- Turns the drive of a toy's upright motor through a right angle, 3 : 1, and passes it to a spur wheel.
- Runs free on a 2 mm steel pin. Datum: the point where the motor's axis crosses the pin's axis; heights run along the pin.
- Motor pinion: 8 teeth, module 0.5, profile shift 0.3, tip radius 2.6 mm. It reaches from 3.6 to 9.0 mm from the pin's axis.
- Spur wheel: 28 teeth, module 0.5, shift -0.3, centre 9.5 mm away, at heights 4.2 to 6.4 mm. The stage must be 2.8 : 1. The wheel's tips come within 2.15 mm of the pin's axis.
- Housing bosses: faces at -4.02 and +6.65 mm. Another boss, 4 mm in diameter, stands 9.5 mm away.
- 2,300 rpm; 8 mN m when the motor stalls.
- Annual quantity 400,000.

Two gears in one acetal moulding do both jobs: 24 face teeth for the motor's 8, and a 10-tooth pinion for the wheel's 28. The load is light. 8 mN m at 6.1 mm radius is 1.3 N on the face teeth.

- **Face teeth:** between radii 5.5 and 6.7 mm, with straight flanks that a mould releases easily. Their tips stand at -1.72 mm, 0.2 mm clear of the motor pinion's root.
- **Thrust:** the motor pinion pushes the gear away, onto the boss at -4.02 mm. The back at -4.0 mm is therefore the running face, and the depth of mesh is set there.
- **Disc:** 14 mm in diameter, which clears the neighbouring boss.
- **Hub:** 6.3 mm, so the motor pinion's end has 0.4 mm of room. It stops at 3.9 mm, 0.3 mm below the spur wheel.
- **Bore:** 2.1 mm on the 2 mm pin, eased at both ends.

The model, in CadQuery:

```python
"""Crown gear."""

import math
import cadquery as cq

PIN_DRAFT = 0.5
MODULE = 0.5
MOTOR_TEETH = 8
CROWN_TEETH = 24
PINION_TEETH = 10
SHIFT = 0.3
BACKLASH = 0.14
GEAR_B = 2.2
GEAR_LEVELS, GEAR_PLAY, BORE_PLAY = (0, 2.8, 5.3), 0.15, 0.1  # the middles of the gearbox's three spur wheels, of which the last is this gear's mate; half the gap between hub and wheel; play in the bore
GEAR_PIN_D = 2
GEAR_END = 6.5
CROWN_RING, CROWN_BACK, CROWN_HUB_D = (5.5, 6.7), 4, 6.3
CROWN_TIP = -1.72  # from the motor's axis, with the crown thrust against its boss: a contact ratio of 1.2


def tan(degrees):
    return math.tan(math.radians(degrees))


def polar(radius, degrees):
    return radius * math.cos(math.radians(degrees)), radius * math.sin(math.radians(degrees))


def spun(profile):
    """A profile of (radius, w) revolved about the upright axis."""
    return cq.Workplane("XZ").polyline(profile).close().revolve(360, (0, 0), (0, 1))


def teeth(count, shift, low, high, tip):
    """Involute teeth of 20 degrees, with one tooth on +u."""
    pitch = MODULE * count / 2
    base, root, top = pitch * math.cos(math.radians(20)), pitch - MODULE * (1.25 - shift), pitch + MODULE * (tip + shift)
    start = max(base, root)
    middle = (start + top) / 2

    def involute(r):
        a = math.acos(min(base / r, 1))
        return math.tan(a) - a

    def half(r):
        thickness = MODULE * (math.pi / 2 + 2 * shift * tan(20)) - BACKLASH / 2
        return math.degrees(thickness / 2 / pitch + involute(pitch) - involute(r))

    def spot(k, r, side):
        return polar(r, 360 / count * k + side * half(r))

    outline = cq.Workplane("XY", origin=(0, 0, low)).moveTo(*spot(0, root, -1))
    for k in range(count):
        if k:
            outline = outline.lineTo(*spot(k, root, -1))
        if root < start:
            outline = outline.lineTo(*spot(k, start, -1))
        outline = (
            outline.threePointArc(spot(k, middle, -1), spot(k, top, -1))
            .lineTo(*spot(k, top, 1))
            .threePointArc(spot(k, middle, 1), spot(k, start, 1))
        )
        if root < start:
            outline = outline.lineTo(*spot(k, root, 1))
    return outline.close().extrude(high - low)


def pinion_teeth(low, high):
    return teeth(PINION_TEETH, SHIFT, low, high, 0.9)


def gear_bore(low, high):
    r = (GEAR_PIN_D + BORE_PLAY) / 2
    return spun([(0, low - 0.1), (r + 0.4, low - 0.1), (r, low + 0.3), (r, high - 0.3), (r + 0.4, high + 0.1), (0, high + 0.1)])


pitch = -MODULE * (MOTOR_TEETH / 2 + SHIFT)
root, top = pitch - 1.25 * MODULE, CROWN_TIP
tooth = (
    cq.Workplane("YZ", origin=(CROWN_RING[0], 0, 0))
    .polyline([(-0.5, root - 0.1), (0.5, root - 0.1), (0.1, top), (-0.1, top)])
    .close()
    .extrude(CROWN_RING[1] - CROWN_RING[0])
)
shoulder = GEAR_LEVELS[2] - GEAR_B / 2 - 2 * GEAR_PLAY
crown_r, hub_r = CROWN_RING[1] + 0.3, CROWN_HUB_D / 2

gear = spun([
    (0, -CROWN_BACK),
    (crown_r, -CROWN_BACK),
    (crown_r, root),
    (hub_r + (shoulder - root) * tan(PIN_DRAFT), root),
    (hub_r, shoulder),
    (0, shoulder),
])
gear = gear.union(pinion_teeth(shoulder, GEAR_END))
for k in range(CROWN_TEETH):
    gear = gear.union(tooth.rotate((0, 0, 0), (0, 0, 1), 360 / CROWN_TEETH * k))
gear = gear.cut(gear_bore(-CROWN_BACK, GEAR_END))

result = gear
```
